Needed: 2,000 covers a year that close the outer side of a driverless vehicle's drive wheels and keep dirt off the wheel bolts.

- Datum: the wheel's axis, and the seat in the rim. The seat is a flat ring from 132 to 153 mm diameter, at the bottom of a recess 5 mm deep.
- Eight M3 threads lie in the seat on a 145 mm circle, the first 22.5° from the X axis.
- Button-head screws, with heads 1.7 mm high, must not stand out of the recess.
- The cover itself may stand at most 1 mm out of the recess.
- The wheel bolts' heads end 3 mm below the seat.
- A separate marker has two 3 mm pegs, which enter at X 0, Y 36 and Y 56. It needs a flat face from 26 to 65 mm from the axis.
- The wheel turns at 127 rpm, indoors, and may brush against cartons.

A thin disc with small holes, wanted 2,000 times a year, suits injection moulding. I choose ABS with a 3 mm wall.

The disc is 152 mm across, which leaves 0.5 mm round it in the recess. Its rim lies on the seat and is 3 mm thick, so a screw head ends 4.7 mm up, inside the 5 mm recess. Inside the rim the whole wall steps outward by 2 mm. That brings the middle flush with the wheel's face, stiffens the disc, and keeps the wall even instead of thickening it. It also leaves 5 mm over the bolt heads.

The screw holes are 3.4 mm. The marker's holes are 3.2 mm, which leaves 0.1 mm round each peg for adhesive. Eight shallow grooves run between the screws, and four dimples mark the middle. All of them open outward, so the mould needs no slides.

The part in CadQuery (millimetres):

```python
"""Wheel cover."""

import cadquery as cq

WALL = 3
GLUE = 0.1
COVER_D, COVER_FLAT, COVER_RISE, COVER_PCD, COVER_SCREWS = 152, 133, 2, 145, 8
COVER_GROOVE, DIMPLE_D, DIMPLE_PCD = (2.6, 28), 4.5, 46  # width and angle of the grooves between the screws; dimples round the middle
MARKER_R = 46
MARKER_PEGS, PEG_D = 20, 3
CLEAR = {3: 3.4, 4: 4.5, 5: 5.5, 6: 6.6, 8: 9, 10: 11}  # ISO 273 medium


def turned(points, angle=360):
    """A solid of revolution about Z from corners (radius, z)."""
    return cq.Workplane("XZ").polyline(points).close().revolve(angle, (0, 0, 0), (0, 1, 0))


r, flat = COVER_D / 2, COVER_FLAT / 2
cover = (
    turned([(0, COVER_RISE), (flat - 1.5, COVER_RISE), (flat + 0.5, 0), (r, 0), (r, WALL), (flat + 2, WALL), (flat, WALL + COVER_RISE),
            (0, WALL + COVER_RISE)])
    .faces("+Z").edges().fillet(1)
    .faces(">Z").workplane(origin=(0, 0, 0))
    .polarArray(COVER_PCD / 2, 180 / COVER_SCREWS, 360, COVER_SCREWS).hole(CLEAR[3])
    .pushPoints([(0, MARKER_R - MARKER_PEGS / 2), (0, MARKER_R + MARKER_PEGS / 2)]).hole(PEG_D + 2 * GLUE)
)

middle, half = COVER_PCD / 2, COVER_GROOVE[0] / 2
groove = turned([(middle - half + 0.2, WALL - 1), (middle + half - 0.2, WALL - 1), (middle + half, WALL), (middle - half, WALL)], COVER_GROOVE[1])
for k in range(COVER_SCREWS):
    cover = cover.cut(groove.rotate((0, 0, 0), (0, 0, 1), k * 360 / COVER_SCREWS - COVER_GROOVE[1] / 2))

dimple = cq.Solid.makeCone(DIMPLE_D / 2 - 0.6, DIMPLE_D / 2, 0.8)
floor = cq.Workplane("XY", origin=(0, 0, WALL + COVER_RISE - 0.8))
cover = cover.cut(floor.pushPoints([(0, 0)]).eachpoint(dimple))
cover = cover.cut(floor.polarArray(DIMPLE_PCD / 2, 90, 360, 3).eachpoint(dimple))

result = cover
```
